Design the block that holds the threaded bush of a fine feed screw at the rear of a moving stage, and lets the user take up the thread's play.

- Datum: the screw's axis, and the stage's flat rear face, on which the block stands.
- Bush: 6.48 mm outside, 9 mm long, slit down one side, starting at the rear face.
- Stage: 38.1 mm wide, from 10.45 to 19.95 mm below the axis. It has a tapped M2.5 hole 13.6 mm below the axis and 7 mm to one side, and a 2 mm pin hole at the same height, 2.6 mm to that side.
- Below, another block passes along the axis. Its top is 17.75 mm below the axis and 9 mm wide; at 19 mm below it is 11.3 mm wide.
- An 18 mm knob comes within 13.7 mm of the rear face.
- Loads: 8 N along the screw and 8 N sideways at its tip; a forced knob twists the bush with 0.2 N m.
- 500 a year.

The bush must be squeezed, yet the block must stay put. A 0.8 mm slit from the bore to the lower edge makes two jaws. Only one is screwed and pinned to the stage; the other is free to close. An M2.5 side screw, 7.5 mm below the axis, has its head in the free jaw and its thread in the fixed one.

The block is milled from 6061-T6, 9.5 mm thick, which houses the 9 mm bush and leaves 4.2 mm to the knob. The bore is reamed to 6.5 mm for bonding. One screw mounts the block, and a pin 4.4 mm beside it keeps the block from turning: a forced knob loads the pin with 200/4.4 = 45 N.

The lower edge is 19 mm below the axis, which would foul the block beneath. An arch 17 mm wide and 2 mm deep clears it by 0.75 mm.

CAD program (build123d, mm):

```python
"""Y screw block: z = 0 is the stage's rear face, z runs back along the screw's axis, and x points up."""

from typing import NamedTuple
from build123d import *

M1_6, M2_5, M3 = 1.6, 2.5, 3
PITCH = {M1_6: 0.35, M2_5: 0.45, M3: 0.5}
CLEAR_D = 2.9
SEAT_D = 4.8
GRIP = 3.3
PIN_D = 2
PEG_DEPTH = 3.2
BLOCK_BORE = 6.5
BLOCK_W = 25.4
BLOCK_T = 9.5
NOSE_W = 9
NOSE = 5.2
SHOULDER = 3.75
PINCH = 7.5
SLIT, PINCH_SEAT, PINCH_THREAD = 0.8, 5.6, 5.5  # the side screw closes the free jaw, and the bush on its thread
MOUNT_Y = 7  # only the far jaw is screwed down
Y_BLOCK_SCREW, Y_BLOCK_PIN = [(-13.6, y) for y in (MOUNT_Y, 2.6)]
Y_BLOCK_BACK = 19
ARCH_W, ARCH_H = 17, 2  # the arch clears the block beneath


class Holes(NamedTuple):
    """Like holes in one face."""
    face: Plane
    at: list
    d: float
    depth: float
    thread: float = 0  # tapped so deep
    ream: bool = False
    flat: bool = False  # a counterbore


def top(z):
    return Plane.XY.offset(z)


def under(z):
    return Plane((0, 0, z), (1, 0, 0), (0, 0, -1))


def near(y):
    return Plane.XZ.offset(-y)


def counterbored(face, at, thickness, grip=GRIP):
    return [Holes(face, at, CLEAR_D, thickness), Holes(face, at, SEAT_D, thickness - grip, flat=True)]


def block_holes(height, screw, pin):
    """The bush's bore, the mounting holes, and the pinch screw's hole across the slit."""
    at = [(-PINCH, height - BLOCK_T / 2)]
    return [Holes(top(height), [(0, 0)], BLOCK_BORE, BLOCK_T, ream=True),
            *counterbored(top(height), [screw], height), Holes(under(0), [(pin[0], -pin[1])], PIN_D, PEG_DEPTH),
            *counterbored(near(-BLOCK_W / 2), at, BLOCK_W / 2, PINCH_SEAT),
            Holes(near(0), at, M2_5, PINCH_THREAD + 1, PINCH_THREAD)]


Y_BLOCK_HOLES = block_holes(BLOCK_T, Y_BLOCK_SCREW, Y_BLOCK_PIN)
DOWN = (Align.CENTER, Align.CENTER, Align.MAX)


def drill(holes):
    for h in holes:
        with Locations(h.face), Locations(*h.at):
            Cylinder((h.d - PITCH[h.d] if h.thread else h.d) / 2, h.depth, align=DOWN, mode=Mode.SUBTRACT)
            if h.thread:
                Cylinder(h.d / 2, h.thread, align=DOWN, mode=Mode.SUBTRACT)


def block_outline(back):
    half = [(NOSE, NOSE_W / 2), (-SHOULDER, BLOCK_W / 2), (-back, BLOCK_W / 2)]
    return half + [(x, -y) for x, y in reversed(half)]


with BuildPart() as block:
    with BuildSketch():
        Polygon(*block_outline(Y_BLOCK_BACK), align=None)
        with Locations((-Y_BLOCK_BACK, 0)):
            SlotOverall(ARCH_W, 2 * ARCH_H, rotation=90, mode=Mode.SUBTRACT)
        Rectangle(Y_BLOCK_BACK, SLIT, align=(Align.MAX, Align.CENTER), mode=Mode.SUBTRACT)
    extrude(amount=BLOCK_T)
    drill(Y_BLOCK_HOLES)

result = block.part
```
